The hood is the body of a sloping operator's console on top of a resin cabinet. Datum: the lower front edge of the control panel's 45 degree outer face, mid-width; the cabinet's deck is 3 mm below it and 850 mm wide.

1. It carries a control panel 850 mm wide and 1.5 mm thick on the slope, up to 5 kg with its devices. M5 screws sit at x = 0, ±207 and ±414, 11 and 270 mm up the slope, and at x = ±414, 141 mm up.
2. The devices lie within x = ±385, 45 to 245 mm up the slope, and reach 70 mm behind the panel. None is fitted between x = -330 and 90, but the panel has blanks for options there, one of them 45 mm square at x = -291, 213 mm up the slope. Their leads come up through the deck.
3. Two 2 mm stainless end cheeks close the sides and stand on the deck.
4. The rear takes a mains isolator of 22 mm fixing at x = -250, 120 mm up, whose body is 48 mm square and reaches 55 mm in from the wall's outer face, and an M4 earth stud at x = 241, 80 mm up.
5. Tanks begin 375 mm behind the datum; a hand must reach the isolator's 32 mm handle.
6. Resin and solvent splashes. 150 a year.

One sheet can form rear, top and sloping frame, so the hood is a single 304 blank, 2 mm thick, laser-cut and folded twice on the brake. Stainless steel needs no paint that solvent could lift, and welds to the cheeks. The rear wall merely stands on the deck, and the slope's lower edge ends 0.5 mm above it, so without a seal spilt solvent could creep in to the opening for the leads. Both joints therefore get a bead of solvent-proof sealant over the full 850 mm, and the cheeks, which stand on the deck in the same way, get one along their lower edges. The cheeks are flush with the deck's sides, which leaves no corner for a bead outside, so theirs are laid on the deck just before the console is set down. The other two are laid from outside once it is screwed down, before the panel goes on. All must be cut with a knife if the console is ever to come off.

The slope has a window of 804 x 230 mm, which passes all devices and leaves a rim about 23 mm wide. Twelve clinch nuts sit in that rim, so the panel comes off from the front without anyone holding a nut.

The rear wall stands 250 mm back and rises to 197 mm. That leaves at least 25 mm behind the deepest device for its leads, and 375 - 250 - 32 = 93 mm for a hand at the isolator. The isolator's body comes forward to 250 - 55 = 195 mm, and a device 70 mm deep can reach back to (245 + 70) x 0.707 = 223 mm, so none that deep may be fitted in front of it. The square blank at x = -291 ends at x = -268.5 and the isolator's body begins at -274, so they overlap by 5.5 mm: as drawn, an option there may be only 195 / 0.707 - 235.5 = 40 mm deep. For one of 70 mm the isolator must move 10 mm toward the middle, to x = -240. The rear has a 22.3 mm hole for the isolator and a 4 mm one for the stud.

At 850 mm long the hood is too large to tumble, so its side edges get a 0.3 mm break by brush. The window's edges get the same break on both faces: hands and leads pass them whenever the panel is off, and as cut they would be sharp.

CAD program (CadQuery, mm):

```python
"""Console hood."""

import math
import cadquery as cq


def both(size, middle=0):
    return middle - size, middle + size


def grid(xs, ys):
    return [(x, y) for x in xs for y in ys]


THIN = 1.5
SHEET = 2
CLINCH = {3: (4.2, 6.3, 1.5), 4: (5.4, 7.9, 2), 5: (6.4, 8.7, 2), 6: (8.7, 11, 4)}  # self-clinching nuts: hole, body, height
CLINCH_HOLE = {size: sizes[0] for size, sizes in CLINCH.items()}
STUD_D = 4
EDGE_BREAK = 0.3
CABINET_W = 850
FRAME_TOP = 844
CABINET_DECK_T = 3
CABINET_DECK = FRAME_TOP + CABINET_DECK_T
CONSOLE_EARTH = (241, 80)
ISOLATOR_AT = (-250, 120)
CONSOLE_Z = 850
CONSOLE_SLOPE = 45
CONSOLE_TOP = 1047
CONSOLE_BACK = 250
CONSOLE_SCREWS = grid((-414, -207, 0, 207, 414), (11, 270)) + grid(both(414), [141])

CONSOLE_FACE = cq.Plane(
    origin=(0, 0, 0),
    xDir=(1, 0, 0),
    normal=(0, -math.sin(math.radians(CONSOLE_SLOPE)), math.cos(math.radians(CONSOLE_SLOPE))),
)


def under_console(depth, z):
    """The point (y, z) that lies depth under the console's face, z above its lower edge."""
    slope = math.radians(CONSOLE_SLOPE)
    return z / math.tan(slope) + depth / math.sin(slope), z


def console_edge(depth):
    """The point (y, z) that lies depth squarely under the lower edge of the console's face."""
    slope = math.radians(CONSOLE_SLOPE)
    return depth * math.sin(slope), -depth * math.cos(slope)


def make_console_hood():
    """Its rear wall and its slope are sealed to the deck once it is screwed down."""
    top, bottom = CONSOLE_TOP - CONSOLE_Z, CABINET_DECK - CONSOLE_Z
    hood = (
        cq.Workplane("YZ")
        .polyline([
            (CONSOLE_BACK, bottom),
            (CONSOLE_BACK, top),
            under_console(THIN, top),
            console_edge(THIN),
            console_edge(THIN + SHEET),
            under_console(THIN + SHEET, top - SHEET),
            (CONSOLE_BACK - SHEET, top - SHEET),
            (CONSOLE_BACK - SHEET, bottom),
        ])
        .close()
        .extrude(CABINET_W / 2, both=True)
    )
    # bends: inside first, then outside
    hood = hood.edges("|X").edges(">>Z[-2]").fillet(SHEET)
    hood = hood.edges("|X").edges(">Z").fillet(2 * SHEET)

    window = (
        cq.Workplane(CONSOLE_FACE)
        .pushPoints([(0, 139)])
        .rect(CABINET_W - 46, 230)
        .extrude(-5)
        .edges(cq.selectors.ParallelDirSelector(CONSOLE_FACE.zDir))
        .fillet(6)
    )
    hood = hood.cut(window)
    # hands and leads pass the window, which is the only opening so far
    rim = [edge for face in hood.faces().vals() for wire in face.innerWires() for edge in wire.Edges()]
    hood = hood.newObject(rim).chamfer(EDGE_BREAK)

    screws = (
        cq.Workplane(CONSOLE_FACE)
        .workplane(offset=-THIN)
        .pushPoints(CONSOLE_SCREWS)
        .circle(CLINCH_HOLE[5] / 2)
        .extrude(-SHEET)
    )
    wall = cq.Workplane("XZ", origin=(0, CONSOLE_BACK, 0))
    earth = wall.pushPoints([CONSOLE_EARTH]).circle(STUD_D / 2).extrude(SHEET, combine=False)
    isolator = wall.pushPoints([ISOLATOR_AT]).circle(22.3 / 2).extrude(SHEET, combine=False)  # IEC 60947-5-1
    hood = hood.cut(screws).cut(earth).cut(isolator)

    return hood.faces("<X or >X").edges().chamfer(EDGE_BREAK)


result = make_console_hood()
```
